Four motors lift a toy quadcopter of up to 18 g; two of them turn clockwise, seen from above, and need this rotor.

Datum: motor axis, z = 0 at the blades' middle plane.
- Shaft: 0.8 mm, plain and round, end at z -0.1.
- Shell below: top at z -3.4, not to be touched.
- Neighbouring motor axes are 32 mm away and carry rotors of the same size; keep 2 mm between discs.
- Lift: about 4 gf at 47,000 rpm. Top speed 58,000 rpm, peak torque 0.4 mN m.
- The owner pulls it off and presses it on without tools. A rotor of the other hand is in the same box, so this one needs a mark to match the single pip under its motor.
- The thinnest section that the shop fills is 0.6 mm, in its best-flowing plastic.
- 400,000 a year.

The neighbours leave 30 mm of diameter. I choose PA6, injection moulded, because it flows well into thin blades: 0.65 mm at the root and 0.6 mm toward the tip, with the trailing edge fined to 0.2 mm. Only from about a fifth of the chord to its middle does the blade reach the shop's 0.6 mm; ahead of that, behind it and at the very tip it is thinner, so as drawn it misses the limit. Its filling must be proved in the first shots, and wherever they come short the mould must be cut deeper, up to 0.6 mm of blade, and the lift measured again.

Pitch is 15 mm, with the blade angle eased toward 24 degrees at the root, and the chord peaks at about 4.4 mm. At 58,000 rpm a 26 mg blade, centred at 8.5 mm, pulls with 8 N on 1.2 mm² of root: 7 MPa, low for nylon.

The blind bore is 0.75 ± 0.03 mm, so it is 0.02 to 0.08 mm tight on the 0.8 mm shaft. Its floor stops the shaft at z -0.1, which sets the height without a gauge. The 2.4 mm stem gives the bore its length and ends 0.4 mm above the shell. One pip under each blade marks the hand.

The model, in CadQuery:

```python
"""Propeller CW."""

import math
import cadquery as cq

MOTOR_TOP = 19.5
SHAFT_D, SHAFT_OUT = 0.8, 4.5
PROP_D, PROP_PITCH, ROOT_ANGLE = 30, 15, 24
PROP_Z = 24.1
PLANFORM = [(0.8, 2), (2.5, 2.65), (5, 3.75), (8, 4.35), (11, 4.05), (13.5, 2.85)]  # radius, chord
BLADE_T, TIP_T, TRAILING_T = 0.65, 0.6, 0.2  # the shop's limit is 0.6; much of the section is below it
CAMBER = 0.04
AEROFOIL = [(0.03, 0.45), (0.12, 0.82), (0.3, 1), (0.55, 0.92), (0.8, 0.7)]  # shares of chord and thickness, from the leading edge
BLADE_SECTIONS = 15
HUB_D, HUB_TOP, HUB_BAND, STEM_D, STEM_L = 3.2, 1.4, (-0.7, 0.3), 2.4, 3
HUB_FLAT_D, DIMPLE_D, DIMPLE_DEEP = 1.2, 0.5, 0.2
HUB_BORE = SHAFT_D - 0.05  # round and blind, 0.05 tight on the shaft
HUB_STOP = MOTOR_TOP + SHAFT_OUT - PROP_Z  # the bore's floor, which the shaft's end is pressed up to
PIP_D, PIP_H, PIP_PITCH, PIP_AT = 0.6, 0.15, 1, 3.4  # one pip under a clockwise blade and its motor, two under the others


def tan(degrees):
    return math.tan(math.radians(degrees))


def pips(hand):
    """Where the pips that tell a rotor's hand stand along their row."""
    return [0] if hand < 0 else [-PIP_PITCH / 2, PIP_PITCH / 2]


def blade_height(radius, across, hand):
    """The blade's middle surface. hand is 1 for a propeller that turns anticlockwise, seen from above."""
    slope = (1 / (PROP_PITCH / (2 * math.pi * radius)) ** 4 + 1 / tan(ROOT_ANGLE) ** 4) ** -0.25
    return hand * slope * across + CAMBER * (0.5 - across**2) - 0.15


hand = -1

outline = (
    cq.Workplane("XY")
    .spline([(r, chord / 2) for r, chord in PLANFORM] + [(PROP_D / 2, 0)], tangents=[(1, 0.2), (0, -1)])
    .val()
)
sections = []
for k in range(BLADE_SECTIONS):
    radius, half, _ = outline.positionAt(0.985 * k / (BLADE_SECTIONS - 1)).toTuple()
    thick = (BLADE_T + (TIP_T - BLADE_T) * 2 * radius / PROP_D) * math.sqrt(min(half / 0.8, 1))
    back = [(along, share * thick / 2) for along, share in AEROFOIL] + [(1, TRAILING_T / 2)]
    rows = [(along, -up) for along, up in reversed(back)] + [(0, 0)] + back
    section = [(y := hand * half * (1 - 2 * along), blade_height(radius, y, hand) + up) for along, up in rows]
    sections.append(cq.Workplane("YZ", origin=(radius, 0, 0)).spline(section).close().val())
blade = cq.Workplane(obj=cq.Solid.makeLoft(sections))
pip_length = BLADE_T / 2 + PIP_H
for x in pips(hand):
    foot = cq.Vector(PIP_AT + x, 0, blade_height(PIP_AT, 0, hand) - pip_length)
    blade = blade.union(cq.Workplane(obj=cq.Solid.makeCone(PIP_D / 2 - 0.05, PIP_D / 2, pip_length, foot)))

hub, stem, bore, (low, high) = HUB_D / 2, STEM_D / 2, HUB_BORE / 2, HUB_BAND
flare = ((hub - stem) ** 2 + 0.7**2) / (2 * (hub - stem))  # radius of the arc that runs from the stem into the band
prop = (
    cq.Workplane("XZ")
    .moveTo(hub, low)
    .lineTo(hub, high)
    .tangentArcPoint((HUB_FLAT_D / 2, HUB_TOP), relative=False)
    .lineTo(DIMPLE_D / 2, HUB_TOP)
    .lineTo(DIMPLE_D / 2 - 0.05, HUB_TOP - DIMPLE_DEEP)
    .lineTo(0, HUB_TOP - DIMPLE_DEEP)
    .lineTo(0, HUB_STOP)
    .lineTo(bore, HUB_STOP)
    .lineTo(bore, 0.3 - STEM_L)
    .lineTo(bore + 0.2, -STEM_L)
    .lineTo(stem - 0.05, -STEM_L)
    .lineTo(stem, low - 0.7)
    .radiusArc((hub, low), -flare)
    .close()
    .revolve(360, (0, 0, 0), (0, 1, 0))
    .union(blade)
    .union(blade.rotate((0, 0, 0), (0, 0, 1), 180))
)

result = prop
```
